A friction clutch protects the flipper drive of a tracked robot. This hub takes the torque from the clutch's inner plates to the cross shaft. Distances run along the shaft from the clutch drum's floor.

- Shaft: 20 mm, with two 6 mm cross holes at 23 and 34 mm for coiled pins 30 mm long.
- Inner plates: three, each with 24 internal teeth of module 1.25, lying between 1.0 and 6.6 mm.
- Pressure plate: its recess, 33.75 mm across, ends at 7.4 mm. Its bore is 26 mm.
- Two disc springs with a 25.4 mm bore lie between 8.6 and 14.1 mm and need centring. A cap with a 26 mm bore follows, to 16.1 mm.
- The plates must stay free to settle along the hub.
- Torque: the clutch slips at 137 N m, in either direction.
- Runs dry; 400 a year.

All 137 N m pass through a thin sleeve and two pins, so the hub is 42CrMo4, turned from bar, cross-reamed and hobbed.

The head has 24 teeth of module 1.25 and is 6.8 mm wide. In the 7.4 mm between drum floor and recess that leaves 0.3 mm at each face, so the clamping force goes through the plates and never through the hub. The teeth are 32.5 mm across the tips and clear the recess.

Behind the head the body is 25 mm across. It passes the pressure plate and the cap, and centres the disc springs with 0.4 mm of play.

The 20.04 mm bore leaves a wall of 2.48 mm. Each pin carries 68.5 N m, which is 3.0 kN on each wall, or about 205 MPa of bearing pressure over 6 × 2.48 mm. The body is 40 mm long overall, so 3.3 mm of metal remains beyond the last pin hole.

CAD program (build123d, mm):

```python
"""Clutch hub. Its splined head carries the inner plates, and lies between the drum's floor and the pressure plate.

z = 0 is the head's face, 0.3 mm from the drum's floor; the brief's distances run toward -z."""

import math
from collections import namedtuple
from build123d import *

Spur = namedtuple("Spur", "module teeth width")


def polar(r, angle):
    return (r * math.cos(math.radians(angle)), r * math.sin(math.radians(angle)))


EDGE = 0.3
SLIP = 0.04
BACKLASH = 0.08
SHAFT_D = 20
Wave = namedtuple("Wave", "size ratio outside width pcd screws thread pitch cup boss bore boss_pcd boss_screws boss_thread shaft average peak grams")
FLIPPER_WAVE = Wave(25, 100, 85, 10, 75, 12, 4, 63.5, 22, 40, 24, 32, 12, 4, 25, 108, 157, 400)
SPLINE_X = 60
CLUTCH_WALL = 13
CLUTCH_SPLINE, CLUTCH_HUB_D, CLUTCH_HUB_L, CLUTCH_FLOAT = Spur(1.25, 24, 6.8), 25, 40, 0.3
CLUTCH_PIN_X = (2, -9)
CUT = Mode.SUBTRACT
HANGING = (Align.CENTER, Align.CENTER, Align.MAX)
CENTRE = [(0, 0)]


def pad(sketch, start, end, plane=Plane.XY, mode=Mode.ADD, taper=0):
    """Extrudes a sketch between two offsets of a plane."""
    extrude(plane.offset(start) * sketch, abs(end - start), dir=plane.z_dir * (end - start), taper=taper, mode=mode)


def outline(points, radius=0):
    turning = sum(a[0] * b[1] - a[1] * b[0] for a, b in zip(points, [*points[1:], points[0]]))
    with BuildSketch() as sketch:
        Polygon(*(points if turning > 0 else points[::-1]), align=None)
        if radius:
            fillet(sketch.vertices(), radius)
    return sketch.sketch


def holes(plane, points, d, depth, sink=0):
    """Holes from a plane, against its normal (along it if the depth is negative), with a 90 degree countersink."""
    with Locations(*[plane.location * Location((*point, 0), (180 * (depth < 0), 0, 0)) for point in points]):
        Cylinder(d / 2, abs(depth), align=HANGING, mode=CUT)
        if sink:
            Cone(d / 2, sink / 2, (sink - d) / 2, align=HANGING, mode=CUT)


def turned(start, outside, inside=(), edge=EDGE):
    """Revolves steps of (diameter, end) about z, and chamfers their outer corners."""
    def steps(sizes):
        sizes = [step for k, step in enumerate(sizes, 1) if k == len(sizes) or step[0] != sizes[k][0]]
        ends = [start, *(end for _, end in sizes)]
        return [(d / 2, z) for k, (d, _) in enumerate(sizes) for z in ends[k:k + 2]]

    corners = [Vector(p) for p in steps(outside) + steps(inside or [(0, outside[-1][1])])[::-1]]
    points = []
    for a, b, c in zip(corners[-1:] + corners, corners, corners[1:] + corners[:1]):
        if edge and b.X and (b - a).cross(c - b).Z > 0 and min((b - a).length, (c - b).length) > 2.4 * edge:
            points += [b + (a - b).normalized() * edge, b + (c - b).normalized() * edge]
        else:
            points.append(b)
    revolve(Plane.XZ * outline([(p.X, p.Y) for p in points]), Axis.Z)


def spur_outline(gear):
    """Involute teeth, 20 degrees, with a tooth on +x."""
    pitch = gear.module * gear.teeth / 2
    base, root, tip = pitch * math.cos(math.radians(20)), pitch - 1.25 * gear.module, pitch + gear.module

    def half(r):
        unrolled = [math.tan(a) - a for a in (math.radians(20), math.acos(min(base / r, 1)))]
        return math.degrees((math.pi * gear.module / 2 - BACKLASH) / (2 * pitch) + unrolled[0] - unrolled[1])

    flank = [max(base, root), (max(base, root) + tip) / 2, tip]
    with BuildSketch() as sketch:
        with BuildLine():
            for k in range(gear.teeth):
                at, step = 360 * k / gear.teeth, 360 / gear.teeth
                for side in (-1, 1):
                    ThreePointArc(*[polar(r, at + side * half(r)) for r in flank])
                    if base > root:
                        Line(polar(root, at + side * half(root)), polar(base, at + side * half(root)))
                ThreePointArc(*[polar(tip, at + side * half(tip)) for side in (-1, 0, 1)])
                ThreePointArc(polar(root, at + half(root)), polar(root, at + step / 2), polar(root, at + step - half(root)))
        make_face()
    return sketch.sketch


face = SPLINE_X - FLIPPER_WAVE.cup - CLUTCH_WALL - CLUTCH_FLOAT
with BuildPart() as hub:
    turned(-CLUTCH_HUB_L, [(CLUTCH_HUB_D, -1)])
    pad(spur_outline(CLUTCH_SPLINE), -CLUTCH_SPLINE.width, 0)
    holes(Plane.XY, CENTRE, SHAFT_D + SLIP, CLUTCH_HUB_L)
    holes(Plane.XZ.offset(CLUTCH_HUB_D / 2), [(0, x - face) for x in CLUTCH_PIN_X], 6, CLUTCH_HUB_D)

result = hub.part
```
